A bent tube hoop stops patients rolling off the backrest. I need the piece that ties the hoop's two legs together and fixes them to the backrest's side.

Work from the middle one of three M6 screws, which stand in a row at −60, 0 and +60 along the backrest. Each screw passes a spacer 16 mm in diameter behind your part. The hoop's legs are 20 mm tube, square to the row, with axes at −120 and +120; they lie against your part's outer face. They end 58 below the row, and the hoop's top bar is 98 above it. Stay inside the legs' outer sides, at ±130.

Someone leaning on the top bar pushes it sideways with 250 N, in or out. One hoop on each side of the couch: 100 parts a year.

The push makes 250 N × 98 mm = 24.5 N m about the row of screws, half of it through each leg. I use S235, 5 mm thick, laser-cut to 250 × 82. Between a leg and the nearest screw the plate twists: 12.25 N m on a section of 82 × 5 gives about 19 MPa in shear.

The length takes the plate 5 mm past each leg's axis. The tube touches the plate along a line, and a weld can run on both sides of it. The height runs from the legs' lower ends, 58 below the screws, to 24 above them, so each leg is held along 82 mm rather than at a point.

Corners have a radius of 4 and the plate is tumbled before welding, since it is in reach of a patient's hand. It stays flat: a fold would add a step and no needed strength.

CAD program (FreeCAD, mm):

```python
"""Guard plate. x runs along the backrest from its hinge, so the middle screw is at x = 295, y = 0; +y is up toward the hoop's top bar."""

import FreeCAD as App
import Part
from FreeCAD import Vector

HOOP_GUARD_S = (175, 415)
HOOP_GUARD_N = (-58, 98)
GUARD_PLATE_T = 5
GUARD_SCREW_S = (235, 295, 355)
CLEAR = {3: 3.4, 4: 4.5, 5: 5.5, 6: 6.6, 8: 9, 10: 11}


def make_guard_plate():
    (s0, s1), low = HOOP_GUARD_S, HOOP_GUARD_N[0]
    plate = Part.makeBox(s1 - s0 + 10, 24 - low, GUARD_PLATE_T, Vector(s0 - 5, low, 0))
    corners = [e for e in plate.Edges if e.BoundBox.ZLength > GUARD_PLATE_T / 2]
    plate = plate.makeFillet(4, corners)
    holes = [Part.makeCylinder(CLEAR[6] / 2, GUARD_PLATE_T + 2, Vector(s, 0, -1)) for s in GUARD_SCREW_S]
    return plate.cut(holes)


result = make_guard_plate()
Part.show(result)
```
